The body of a weatherproof switch box is one folded 2 mm aluminium sheet: a back and two end walls. Two opposite sides are still open, and this part closes one of them.

- The end walls are 165 mm apart over their outer faces. The box is 96 mm deep from back to rim, with an outer bend radius of 4 mm at the back and at the rim.
- At the rim, the body has an ear in each corner that reaches 21 mm in from the end wall.
- Between those ears this part must continue the rim for a foam seal, as a lip that reaches 10 mm in from the outer face and is flat over its inner 6 mm, like the rim along the end walls.
- It is joined to the body watertight, and then painted with it.
- No cables or vents pass through this side.
- Four a year.

The same 2 mm 5052 sheet as the body welds to it without a step in thickness. Folded, it is 165 x 96 mm with corners of 4 mm radius, which follow the body's bends, so the weld runs round back and ends without a gap to fill.

The seal needs a face, not an edge. The side's upper edge is therefore folded inward as a 10 mm lip, level with the body's rim. The bend takes 4 of the 10 mm, and the foam bears on the 6 that are flat. Between the two ears 123 mm are free; the lip is 119 mm long and leaves 2 mm at each end. These gaps run 6 mm down, past the bend, so that the sheet does not tear there when it is folded. A dab of sealant fills each one before the foam goes on.

One bend and one laser-cut outline make the part.

The model, in CadQuery:

```python
"""Switch side. It lies on its outer face: x runs along the box, y from its back to the rim, z inward."""

import cadquery as cq

SHEET = 2
BEND_R = 2
GASKET_GAP = 2
LIP_W = 10
EAR = 21
RELIEF = 2
CASE_H, CASE_D = 165, 100

deep, bend, lip = CASE_D - SHEET - GASKET_GAP, BEND_R + SHEET, CASE_H - 2 * (EAR + RELIEF)

side = (
    cq.Workplane("XY")
    .box(CASE_H, deep, SHEET, centered=(True, False, False))
    .edges("|Z")
    .fillet(bend)
)

# room for the bend, and its reliefs
room = (
    cq.Workplane("XY", origin=(0, deep, 0))
    .box(lip + 2 * RELIEF, 2 * (bend + RELIEF), SHEET, centered=(True, True, False))
)

# A right-angled bend and its flange.
flange = (
    cq.Workplane("YZ")
    .moveTo(deep - bend - RELIEF, 0)
    .lineTo(deep - bend, 0)
    .tangentArcPoint((deep, bend), relative=False)
    .lineTo(deep, LIP_W)
    .lineTo(deep - SHEET, LIP_W)
    .lineTo(deep - SHEET, bend)
    .tangentArcPoint((deep - bend, SHEET), relative=False)
    .lineTo(deep - bend - RELIEF, SHEET)
    .close()
    .extrude(lip / 2, both=True)
)

result = side.cut(room).union(flange)
```
